The cutting chamber of a slope mower is open at the front, so that standing grass reaches the knives. This part closes the opening against stones flying out. Datum: its row of screws, 75 mm above the ground with the deck at its lowest.

- Eleven M6 screws at 54 mm pitch, on an upright steel lip.
- A steel strip, 24 mm high and 574 mm long, centred on the screws, clamps it to the lip.
- The deck is 578 mm wide between its side plates. These are 3 mm thick, and their front edges are flush with the lip's face, so leaves that are pushed in swing between them.
- The knives run 20 mm above the ground.
- Grass and stems push through all day at up to 2.7 km/h, and must stand up again before they are cut.
- Sun, rain, mud and some petrol.
- 600 a year. It wears, so the mower's owner will replace it.

Two demands conflict: grass must get in and stones must not get out. A whole sheet would press the stems flat across the full width. Six slits divide this one into seven leaves, each of which yields only where something pushes. The two end leaves must also swing clear of the deck's side plates. At 578 mm, exactly the room between these, they would have no play and would rub or catch when grass pushes them in. So the flap is 574 mm wide, the strip's length, which gives 2 mm of play at each end.

The material is 4 mm EPDM, which stands sun and water; petrol swells it, but splashes are rare and the part is cheap to renew. It hangs 61 mm below the screws, to 14 mm above the ground, so it covers the knives' plane by 6 mm.

The slits are 4 mm wide with round ends, which resist tearing. They start 14 mm below the screws, 2 mm under the strip's edge, so the leaves are free over almost their full height. The outline, the slits and the eleven 6.6 mm holes are all cut in one stroke with a rule die, which is cheap enough for 600 a year.

CAD program (build123d, mm):

```python
"""Front flap."""

from build123d import *

CLEAR = {3: 3.4, 4: 4.5, 5: 5.5, 6: 6.6, 8: 9, 10: 11}  # clearance holes
DECK_HALF = 289
FLAP_W = 2 * DECK_HALF - 4  # 2 mm of play at each side plate
FLAP_T, FLAP_SCREWS, FLAP_PITCH, FLAP_SCREW_Z, FLAP_LOW = 4, 11, 54, 75, 14
FLAP_LEAVES = 7
FLAP_SLIT = 4
CLAMP_W = 24
FLAP_HOLES = [(0, (k - (FLAP_SCREWS - 1) / 2) * FLAP_PITCH) for k in range(FLAP_SCREWS)]


def flap_outline(length):
    """A flap slit into leaves, about its row of screws, with X downward and Z away from the lip."""
    leaf = FLAP_W / FLAP_LEAVES
    with BuildSketch() as flap:
        with Locations((-CLAMP_W / 2, 0)):
            RectangleRounded(length + CLAMP_W / 2, FLAP_W, 2, align=(Align.MIN, Align.CENTER))
        with Locations(*FLAP_HOLES):
            Circle(CLEAR[6] / 2, mode=Mode.SUBTRACT)
        with Locations((length, 0)):
            with GridLocations(0, leaf, 1, FLAP_LEAVES - 1):
                SlotOverall(2 * length - CLAMP_W - 4, FLAP_SLIT, mode=Mode.SUBTRACT)
    return flap.sketch


with BuildPart() as flap:
    extrude(flap_outline(FLAP_SCREW_Z - FLAP_LOW), FLAP_T)

result = flap.part
```
